The display on a pool caddy's control panel needs a hinged cover against sun and knocks. The attendant should still make out the display with it shut, and it should stay where it is left.

Distances are from the hinge axis, at the top of the display.
- Hinge pins: 3 mm, one from each side, entering 2.8 mm past x = ±48. The lugs' faces are at x = ±49.55.
- A rubber ring of 2 mm cord sits on each pin, between lug and cover, and is to be squeezed by about a fifth.
- The display's bezel is 128 mm wide and runs from 6.5 to 81.5 mm below the axis.
- The surface that the cover shuts on, a keypad, lies 5 mm behind the axis.
- It opens through 90°, by one finger, also in wet hands.
- At 90° the plate meets a rail on the panel, 84 mm wide. The rail's face is 1 mm above the axis, and it reaches 7 mm in front of the axis.
- 2,500 a year, outdoors.

Reading through it while keeping glare off points to smoked polycarbonate, which also takes knocks. It has to be a UV-stabilised grade, as plain polycarbonate yellows and turns brittle in the sun. The cover is a flat 2 mm plate, moulded in one piece with its hinge.

It is 128 mm wide, like the bezel, and reaches 100 mm down, past the bezel's lower edge. At the top it narrows to 94 mm to pass between the lugs. Two square knuckles, 7 mm across, end at x = ±48, which leaves 1.55 mm for each rubber ring. That squeezes the 2 mm cord by 22%, and its friction holds the cover at any angle with no spring or catch.

The pin holes are drilled 3.1 mm, so the cover turns freely on the pins and only the rings brake it. They are 3.2 mm deep, enough for the pins' 2.8 mm, and end inside the knuckles: a drill that came out at the inner end would notch the plate's edge. A 24 mm wide tab at the lower edge gives a finger hold. A small lip there reaches 5 mm back and meets the keypad, so the plate doesn't rub on the display.

Polycarbonate cracks from sharp inside corners when it is knocked. So those where the plate narrows, on both sides of the tab and at the roots of the knuckles and the lip have a radius of 0.8 mm. The knuckles are square because flat sides let that radius run evenly round their roots. It ends 0.7 mm short of the panel's rail, and the knuckles' rounded corners swing 4.3 mm from the axis, clear of the keypad's level at 5 mm.

The model, in CadQuery:

```python
"""Display cover."""

import cadquery as cq

DRAFT = 1
PANEL_H = 18
HINGE_Z = 24
HINGE_X = 48
ROOT_R = 0.8  # at inside corners, from which polycarbonate would crack

# (x, y, corner radius) of the plate's right half
corners = [
    (12, -104, 2),
    (12, -100, ROOT_R),
    (64, -100, 5),
    (64, -8, 2),
    (HINGE_X - 1, -8, ROOT_R),
    (HINGE_X - 1, -0.5, 0),
]
outline = [(x, y) for x, y, _ in corners] + [(-x, y) for x, y, _ in reversed(corners)]

plate = cq.Workplane("XY").workplane(offset=-1).polyline(outline).close().extrude(2)
for x, y, r in corners:
    if r:
        plate = plate.edges(
            cq.selectors.NearestToPointSelector((x, y, 0))
            + cq.selectors.NearestToPointSelector((-x, y, 0))
        ).fillet(r)

# knuckles
knuckle = (
    cq.Workplane("YZ", origin=(HINGE_X - 4.5, 0, 0))
    .rect(7, 7)
    .extrude(4.5)
    .edges("|X")
    .fillet(1.5)
)

# it shuts on this lip
lip = (
    cq.Workplane("YX", origin=(0, -101, -1))
    .rect(2, 6)
    .extrude(HINGE_Z - PANEL_H - 2, taper=DRAFT)
)

cover = plate.union(knuckle).union(knuckle.mirror("YZ")).union(lip)

# the roots of knuckles and lip
cover = cover.edges(
    cq.selectors.BoxSelector((HINGE_X - 4.6, -3.6, -1.1), (HINGE_X - 0.9, -0.4, 1.1))
    + cq.selectors.BoxSelector((-HINGE_X + 0.9, -3.6, -1.1), (-HINGE_X + 4.6, -0.4, 1.1))
    + cq.selectors.BoxSelector((-3.1, -102.1, -1.1), (3.1, -99.9, -0.9))
).fillet(ROOT_R)

# hinge holes, which end inside the knuckles
d, depth = 3.1, 3.2
drill = (
    cq.Workplane("XY")
    .polyline([
        (HINGE_X + 3, 0),
        (HINGE_X + 3, d / 2),
        (HINGE_X - depth, d / 2),
        (HINGE_X - depth - 0.3 * d, 0),
    ])
    .close()
    .revolve(360, (0, 0, 0), (1, 0, 0))
)

result = cover.cut(drill).cut(drill.mirror("YZ"))
```
